Needed: the piece that closes the far end of a linear stage's rail and carries the free end of its screw. 20,000 a year.

Heights are from the rail's base, depths from the joint face:
- Rail end: 58 mm wide, 21.5 mm high. M5 threads at ±23 mm, 6.5 mm high, 9 mm deep. Two 3 mm dowels at ±15 mm, 4.5 mm high, stand out 4 mm.
- Bearing: 19 mm outside, 6 mm wide, axis 24 mm high, starting 1 mm beyond the joint. It must be free to slide lengthways.
- The shaft end reaches 10 mm beyond the joint.
- The slider's rubber buffer, 23 mm outside and 19 mm inside, with 6.5 mm of rubber, is pressed on round the bearing by the motor's 550 N. One slider carries up to 250 kg, two under one table up to 400 kg, at 500 mm/s; limit switches are the machine builder's.
- A table passes over at 48 mm.
- Covers screw to the top (M4) and sides (M3).
- Stoppers need two 4 mm through holes at ±18 mm, 23 mm high.
- Humid air.

Bearing position matters most, so the joint face, dowel holes and bearing bore are cut in one set-up. The blank is forged C45, then milled and black chromed.

At 10.5 mm thick the plate just covers the shaft end. The 19 mm bore runs straight through, so the bearing can slide as the screw warms. Its 0.5 mm chamfer still leaves a flat ring for the buffer to strike.

The rail offers threads only low down. A notch in each lower corner leaves 4.5 mm under the screw heads and sinks them 1 mm below the outer face. With 9 kN in each screw, a push at axis height opens the joint only at 18 × 5.1 / 22.6 = 4.1 kN, far above the buffer's 550 N. That covers only a slow run onto the buffer. 400 kg at 500 mm/s carries 50 J; even over the full 6.5 mm of rubber that averages 7.7 kN, which opens the joint, so the machine's limit switches must stop the slider first.

The top is at 45 mm, 3 mm under the passing table.

CAD program (CadQuery, mm):

```python
"""End plate."""

import math
import cadquery as cq

AXIS_Z = 24
EDGE = 0.4  # chamfer on handled edges
LEAD_IN = 0.5  # chamfer on the bearing bore
PITCH = {2.5: 0.45, 3: 0.5, 4: 0.7, 5: 0.8, 6: 1}  # ISO metric coarse
CLEARANCE = {2.5: 2.9, 3: 3.4, 5: 5.5}  # ISO 273 medium
TAP_RUN = 3  # pitches drilled beyond a blind thread
TAP_MOUTH = 0.3  # chamfer on tapped and drilled holes
DRILL_POINT = 118
RAIL_W = 58
FOOT_H = 1
END_SCREW_X = 23
END_SCREW_Z = 6.5
PIN_X = 15
PIN_Z = 4.5
PIN_SLIP = 3.02
PIN_ROOM = 4.5
REAM_RUN = 0.6
OPTION_THREAD = 5  # depth of the threads for covers
END_TOP = 45
END_PLATE_T = 10.5
RECESS_X = 17.5
RECESS_R = 3.5
SCREW_WALL = 4.5
NOTCH_Z = 13
COVER_X, COVER_Y = 8.5, 5.5
PLATE_SIDE_HOLES, STOPPER_X, STOPPER_Z = (17, 33), 18, 23
FAR_BEARING = (8, 19, 6)
SIDES = (1, -1)


def across(y):
    """The plane across the stage at y: x to the right, heights upward, its normal toward the drive end."""
    return cq.Workplane("XZ", origin=(0, y, 0))


def turned(profile):
    """A solid of revolution about Z through the points (radius, z)."""
    return cq.Workplane("XZ").polyline(profile).close().revolve(360, (0, 0, 0), (0, 1, 0))


def point_length(d):
    return d / 2 / math.tan(math.radians(DRILL_POINT / 2))


def tapped(d, depth):
    """A chamfered blind thread down from z = 0, with the drilled end below it."""
    core, end = d - PITCH[d], depth + TAP_RUN * PITCH[d]
    return turned([(0, 0), (d / 2 + TAP_MOUTH, 0), (d / 2, -TAP_MOUTH), (d / 2, -depth), (core / 2, -depth), (core / 2, -end), (0, -end - point_length(core))])


def through(d, depth, mouth=TAP_MOUTH):
    return turned([(0, 0), (d / 2 + mouth, 0), (d / 2, -mouth), (d / 2, -depth), (0, -depth)])


def reamed(d, depth):
    """A chamfered blind seat down from z = 0, which ends in the drill's point."""
    end = depth + REAM_RUN
    return turned([(0, 0), (d / 2 + TAP_MOUTH, 0), (d / 2, -TAP_MOUTH), (d / 2, -end), (0, -end - point_length(d))])


def holes(hole, outward, points):
    """Copies of a hole at points of a face that looks along outward."""
    return cq.Workplane("XY").newObject([hole.val().moved(cq.Plane(origin=p, normal=outward).location) for p in points])


def end_piece(thickness, way):
    """The block with its screw holes, dowel holes and top threads. The joint face is y = 0; way is +1 or -1, away from the rail."""
    screws = (
        across(0)
        .pushPoints([(s * END_SCREW_X, END_SCREW_Z) for s in SIDES])
        .circle(CLEARANCE[5] / 2)
        .extrude(SCREW_WALL, both=True)
    )
    return (
        cq.Workplane("XY", origin=(0, way * thickness / 2, FOOT_H))
        .box(RAIL_W, thickness, END_TOP - FOOT_H, centered=(True, True, False))
        .edges()
        .chamfer(EDGE)
        .cut(screws)
        .cut(holes(reamed(PIN_SLIP, PIN_ROOM), (0, -way, 0), [(s * PIN_X, 0, PIN_Z) for s in SIDES]))
        .cut(holes(tapped(4, OPTION_THREAD), (0, 0, 1), [(s * COVER_X, way * COVER_Y, END_TOP) for s in SIDES]))
    )


plate = end_piece(END_PLATE_T, 1)
for y, out in ((0, -1), (END_PLATE_T, 1)):
    plate = plate.cut(holes(through(FAR_BEARING[1], END_PLATE_T / 2, LEAD_IN), (0, out, 0), [(0, y, AXIS_Z)]))
plate = plate.cut(holes(through(4, END_PLATE_T), (0, -1, 0), [(s * STOPPER_X, 0, STOPPER_Z) for s in SIDES]))
notches = (
    across(END_PLATE_T)
    .pushPoints([(s * (RECESS_X + NOTCH_Z), 0) for s in SIDES])
    .rect(2 * NOTCH_Z, 2 * NOTCH_Z)
    .extrude(END_PLATE_T - SCREW_WALL)
    .edges("|Y")
    .fillet(RECESS_R)
)
plate = plate.cut(notches)
for s in SIDES:
    plate = plate.cut(holes(tapped(3, OPTION_THREAD), (s, 0, 0), [(s * RAIL_W / 2, END_PLATE_T / 2, z) for z in PLATE_SIDE_HOLES]))

result = plate
```
